One of the two pins that hang a grapple on its excavator needs a removable head. The pin is pushed in from the opposite side, and your part then stops it from sliding back out.

The pin is 39.75 mm in diameter. Its end face stands 1.5 mm outside a boss with a 40 mm bore and a 68 mm outside diameter. In the middle of that end is an M12 thread, 26 mm deep; the bolt is 30 mm long and has a washer 37 mm across and 3 mm thick. The bracket's base plate lies 99 mm below the pin's axis.

Friction from a loaded pin can pull with up to 17 kN along the axis. It lives outdoors in mud, and a fitter removes it on site. Quantity: 300 a year.

A flat plate does this job: it sits on the pin's end and is too large for the boss's bore. It is cut by laser from S355 and zinc plated, since paint would chip under the bolt each time the pin is drawn.

The lower half has a radius of 36, so it covers the boss's whole face of radius 34. The upper half has a radius of 42 and ends in two rounded ears, 98 across.

The thickness is 7.94. Under 17 kN the shear round the washer is 17,000 / (π x 37 x 7.94) = 18 MPa. Bending is harder on the plate: the bolt pulls its middle toward the bore, while the boss holds it at a radius of 21, outside the 1 mm chamfer of its bore. Even if the washer spread nothing and the bolt's head pressed at a radius of 9, the moment across the plate would be 8,500 x 2/π x (21 - 9) = 64,900 N mm. The narrowest section is 36 + 42 - 13.5 = 64.5 wide and bears 64,900 / (64.5 x 7.94² / 6) = 96 MPa on average, little more than a quarter of the yield strength of S355. This thickness also leaves the bolt 30 - 7.9 - 3 = 19 of thread in the pin, more than one and a half diameters, without reaching the end of the 26 deep thread. The centre hole is 13.5, the usual clearance for M12.

The model, in FreeCAD:

```python
"""Pin flag."""

import FreeCAD as App
import Part
from FreeCAD import Vector
import math

T8 = 7.94
CLEAR = {6: 6.6, 8: 9, 10: 11, 12: 13.5, 16: 17.5}
FLAG_R = 49
FLAG_HUB_R = 38


def polar(r, angle, about=(0, 0)):
    a = math.radians(angle)
    return Vector(about[0] + r * math.cos(a), about[1] + r * math.sin(a), 0)


def belt(wheels):
    """The outline drawn taut, anticlockwise, round circles (x, y, r); r < 0 is a hollow, r = 0 a corner."""
    normals = []
    for (x0, y0, r0), (x1, y1, r1) in zip(wheels, wheels[1:] + wheels[:1]):
        turn = math.acos((r0 - r1) / math.hypot(x1 - x0, y1 - y0))
        normals.append(math.degrees(math.atan2(y1 - y0, x1 - x0) - turn))
    edges = []
    for k, (x, y, r) in enumerate(wheels):
        come, go, after = normals[k - 1], normals[k], wheels[(k + 1) % len(wheels)]
        if r:
            sweep = (go - come) % 360 if r > 0 else -((come - go) % 360)
            edges.append(Part.Arc(*[polar(r, come + sweep * f, (x, y)) for f in (0, 0.5, 1)]).toShape())
        edges.append(Part.LineSegment(polar(r, go, (x, y)), polar(after[2], go, after[:2])).toShape())
    return Part.Face(Part.Wire(edges))


outline = belt([(6 - FLAG_R, -2, 6), (FLAG_R - 6, -2, 6), (0, 0, FLAG_HUB_R + 4)])
part = outline.extrude(Vector(0, 0, T8))
part = part.fuse(Part.makeCylinder(FLAG_HUB_R - 2, T8)).removeSplitter()
part = part.cut(Part.makeCylinder(CLEAR[12] / 2, T8 + 2, Vector(0, 0, -1)))

result = part
Part.show(result)
```
